- Overhead support for cables and air hoses along the rear half of a cabinet's aisle.
- Datum: the front end of its sides, top face.
- Two posts, 200 wide, stand under it. M6 screws enter their sides at 248 and 1,794 from the front, 34 below the top.
- At the front, a splice strip inside each flank takes M6 screws at 20 and 50, also 34 below the top.
- It slides over the posts from the front.
- Carries about 6 kg/m; someone may pull on it with 150 N.
- Cables leave downward anywhere between ties. Two cable groups drop at the front end and need a tie 200 below the top.
- Dry, indoors. 20 a year.

One folded sheet does the job of rails and rungs. The laser cuts nine windows, 160 x 180 mm, which leave ten rungs 40 mm wide for cables to drop between. Each rung has ten slots, so a tie can go wherever a cable lies.

The flanks fold down 50 mm and stand 200.4 mm apart inside, so the ladder slides over the 200 mm posts and is screwed from the side. Between posts it spans 1,546 mm. Cables and a 150 N pull add up to about 76 N·m, and the two flanks with their edge strips have 3.4 cm³, so the flanks see 22 MPa.

The rungs decide the sheet. In the middle of one, 150 N over the 200 mm between the flanks gives 6.9 N·m at the nearest slot, where 20 mm of width is left. In 2 mm sheet that leaves 13 mm³ and about 520 MPa, roughly twice what plain galvanised sheet takes before it stays bent. So the ladder is folded from 3 mm galvanised S350GD: that gives 30 mm³ and 230 MPa, against a yield of 350.

At the front an apron, 160 mm wide, folds down 220 mm. Its row of nine slots holds those two groups 200 mm below the top. Galvanised sheet needs no paint.

The part in FreeCAD (millimetres):

```python
"""Rear ladder. Its origin is the middle of its top face, 1,010 behind the front end of its sides; y runs rearward."""

import math
import FreeCAD as App
import Part
from FreeCAD import Vector

WALL, SHEET = 4, 3  # depth to which windows and slots are cut; thickness of the sheet, S350GD for the slotted rungs
LADDER_Z = 2290
LADDER_W = 200
LADDER_D = 50
LADDER_SCREW = 34
RUNG_W, RUNG_PITCH, RUNGS, TIE_SLOT, TIE_PITCH = 40, 220, 10, (20, 7), 16
RUNG_Y = [590 + RUNG_PITCH * k for k in range(2 * RUNGS)]
LADDER_Y = [(RUNG_Y[k] + RUNG_Y[k + RUNGS - 1]) / 2 for k in (0, RUNGS)]
LADDER_POSTS = {"rear": (4530, -1), "B": (3052, 1), "A": (1908, -1), "front": (760, -1)}  # y of the face, and the way it looks
LADDER_L, LADDER_IN = RUNG_PITCH * (RUNGS - 1) + RUNG_W, LADDER_W + 0.4
LINK_Y = [RUNG_Y[k] - RUNG_PITCH / 2 for k in (0, RUNGS)]
LINK_SCREWS = (-140, -110, 110, 140)
APRON_W, APRON_H, APRON_Y = 160, 220, RUNG_Y[RUNGS] - 30  # folded down at the front end, for the two cable groups that drop there
APRON_TIE_Z = LADDER_Z - APRON_H + RUNG_W / 2
ALONG_Y = App.Rotation(Vector(1, 0, 0), -90)


def folded(start, outer, depth, t, across):
    """The section of a sheet folded down from z = 0, from start to its outer face; the inner radius is one thickness."""
    s = 1 if outer > start else -1
    bend = outer - s * 2 * t
    c = math.sqrt(0.5)

    def at(u, z):
        return across * u + Vector(0, 0, z)

    def arc(a, r, b):
        return Part.Arc(a, at(bend + s * r * c, -2 * t + r * c), b).toShape()

    p = [
        at(start, 0), at(bend, 0), at(outer, -2 * t), at(outer, -depth),
        at(outer - s * t, -depth), at(outer - s * t, -2 * t), at(bend, -t), at(start, -t),
    ]
    return Part.Face(Part.Wire([
        Part.makeLine(p[0], p[1]),
        arc(p[1], 2 * t, p[2]),
        Part.makeLine(p[2], p[3]),
        Part.makeLine(p[3], p[4]),
        Part.makeLine(p[4], p[5]),
        arc(p[5], t, p[6]),
        Part.makeLine(p[6], p[7]),
        Part.makeLine(p[7], p[0]),
    ]))


def pan(w, h, depth, t=SHEET):
    """A sheet with its outer face on z = 0 and flanges folded inward at the left and right."""
    sheet = Part.makeBox(w - 4 * t, h, t, Vector(-w / 2 + 2 * t, -h / 2, -t))
    flanges = []
    for s in (-1, 1):
        section = folded(s * (w / 2 - 3 * t), s * w / 2, depth, t, Vector(1, 0, 0))
        flanges.append(section.translated(Vector(0, -h / 2, 0)).extrude(Vector(0, h, 0)))
    return sheet.multiFuse(flanges).removeSplitter()


def tie_slots(length, *rows):
    """Rows of slots for cable ties, each along the x of its place and through the sheet there."""
    r = TIE_SLOT[1] / 2
    y = TIE_SLOT[0] / 2 - r
    outline = Part.Wire([
        Part.makeLine(Vector(r, -y, -WALL), Vector(r, y, -WALL)),
        Part.Arc(Vector(r, y, -WALL), Vector(0, y + r, -WALL), Vector(-r, y, -WALL)).toShape(),
        Part.makeLine(Vector(-r, y, -WALL), Vector(-r, -y, -WALL)),
        Part.Arc(Vector(-r, -y, -WALL), Vector(0, -y - r, -WALL), Vector(r, -y, -WALL)).toShape(),
    ])
    slot = Part.Face(outline).extrude(Vector(0, 0, 2 * WALL))
    count = int(length // TIE_PITCH)
    slots = []
    for row in rows:
        for i in range(count):
            x = (i - (count - 1) / 2) * TIE_PITCH
            slots.append(slot.translated(Vector(x, 0, 0)).transformed(row.toMatrix()))
    return slots


def windows(rungs):
    """The openings between the rungs, and the slots in them."""
    w, h = LADDER_W - RUNG_W, RUNG_PITCH - RUNG_W
    window = Part.makeBox(w, h, WALL, Vector(-w / 2, -h / 2, -WALL))
    window = window.makeFillet(6, [e for e in window.Edges if e.BoundBox.ZLength > WALL / 2])
    openings = [window.translated(Vector(0, (a + b) / 2, 0)) for a, b in zip(rungs, rungs[1:])]
    return openings + tie_slots(w, *[App.Placement(Vector(0, y, 0), App.Rotation()) for y in rungs])


def ladder(middle):
    """Face up, with its flanges down over the posts."""
    spots = [y - looks * LADDER_SCREW for y, looks in LADDER_POSTS.values()] + [y + s for y in LINK_Y for s in LINK_SCREWS]
    p = pan(LADDER_IN + 2 * SHEET, LADDER_L, LADDER_D)
    p = p.cut(windows([y - middle for y in RUNG_Y if abs(y - middle) < LADDER_L / 2]))
    return p.cut([
        Part.makeCylinder(6.6 / 2, 2 * LADDER_W, Vector(-LADDER_W, y - middle, -LADDER_SCREW), Vector(1, 0, 0))
        for y in spots if abs(y - middle) < LADDER_L / 2
    ])


face = APRON_Y - LADDER_Y[1]
fold = folded(RUNG_Y[RUNGS] - RUNG_W / 2 - LADDER_Y[1], face, APRON_H, SHEET, Vector(0, 1, 0))
apron = fold.translated(Vector(-APRON_W / 2, 0, 0)).extrude(Vector(APRON_W, 0, 0))
p = ladder(LADDER_Y[1]).fuse(apron).removeSplitter()
p = p.cut(tie_slots(APRON_W - TIE_PITCH, App.Placement(Vector(0, face, APRON_TIE_Z - LADDER_Z), ALONG_Y)))

result = p
Part.show(result)
```
